An underwater crawler must float up when its power is cut. This part supplies lift in the space between its two pressure housings.

- Lift: at least 1.3 kg in fresh water, unchanged at 30 m depth.
- It mounts on one face of a vertical plastic plate 20 mm thick. Datum: the vehicle's mid-plane, at the height of the plate's pilot holes.
- Two 3.3 mm pilot holes are free for it, 45 mm to one side of the mid-plane and 20 mm to the other. A second such part on the plate's far face uses the mirrored pair.
- Housings: 178 mm diameter, axes 166 mm either side and 21 mm up.
- A box lies 97 mm above the datum; hoses pass underneath, the highest about 18 mm below it.
- The next body is 108 mm from the plate.
- Number: 20 a year.

The job is volume in a square gap, so I saw a block from rigid closed-cell PVC foam of 130 kg/m³, which needs no tooling.

It is 148 mm wide in the 154 mm between the housings, 112 mm high and 100 mm deep. It reaches 95 mm up and 17 mm down from the screws, so it stays 2 mm under the box and just clears the hoses. That is 1.64 l after the holes, and 1.64 × (1 − 0.13) = 1.43 kg of lift.

A screw through the full 100 mm would be absurdly long. Two 12 mm wells are therefore sunk from the free face and leave a 22 mm floor under each head. The wells are milled, because the heads need a flat seat. The screw holes sit unevenly, at 45 and 20 mm, so the same block turned round fits the plate's other face without its screws meeting the first pair.

The part in build123d (millimetres):

```python
"""Buoyancy block, drawn lying down: y is the height above the pilot holes, and z runs out from the plate's face."""

from types import SimpleNamespace as Sizes
from build123d import *

PITCH = {3: 0.5, 4: 0.7, 5: 0.8, 6: 1, 12: 1.5, 20: 1.5}
CLEAR = {3: 3.4, 4: 4.5, 5: 5.5, 6: 6.6}
FLOAT = Sizes(w=148, h=112, t=100, z=217, under=17, screw_xs=(-45, 20), floor=22)
UP = (Align.CENTER, Align.CENTER, Align.MIN)


def plain(at, along, d, depth, reamed=False, through=True):
    return {"at": tuple(at), "along": tuple(along), "d": d, "depth": depth, "reamed": reamed, "through": through}


def drill(holes):
    """Sinks the holes into the part that is being built; a blind thread has three pitches of drilled hole under it."""
    for hole in holes:
        with Locations(Plane(hole["at"], z_dir=hole["along"])):
            Cylinder(hole["d"] / 2, hole["depth"], align=UP, mode=Mode.SUBTRACT)
            if hole.get("tap") and not hole["through"]:
                pitch = PITCH[hole["tap"]]
                Cylinder((hole["d"] - pitch) / 2, hole["depth"] + 3 * pitch, align=UP, mode=Mode.SUBTRACT)


FLOAT_HOLES = [hole for x in FLOAT.screw_xs for hole in (plain((x, 0, FLOAT.t), (0, 0, -1), 12, FLOAT.t - FLOAT.floor, through=False), plain((x, 0, 0), (0, 0, 1), CLEAR[4], FLOAT.floor))]

with BuildPart() as block:
    with Locations((0, FLOAT.h / 2 - FLOAT.under, 0)):
        Box(FLOAT.w, FLOAT.h, FLOAT.t, align=UP)
    drill(FLOAT_HOLES)

result = block.part
```
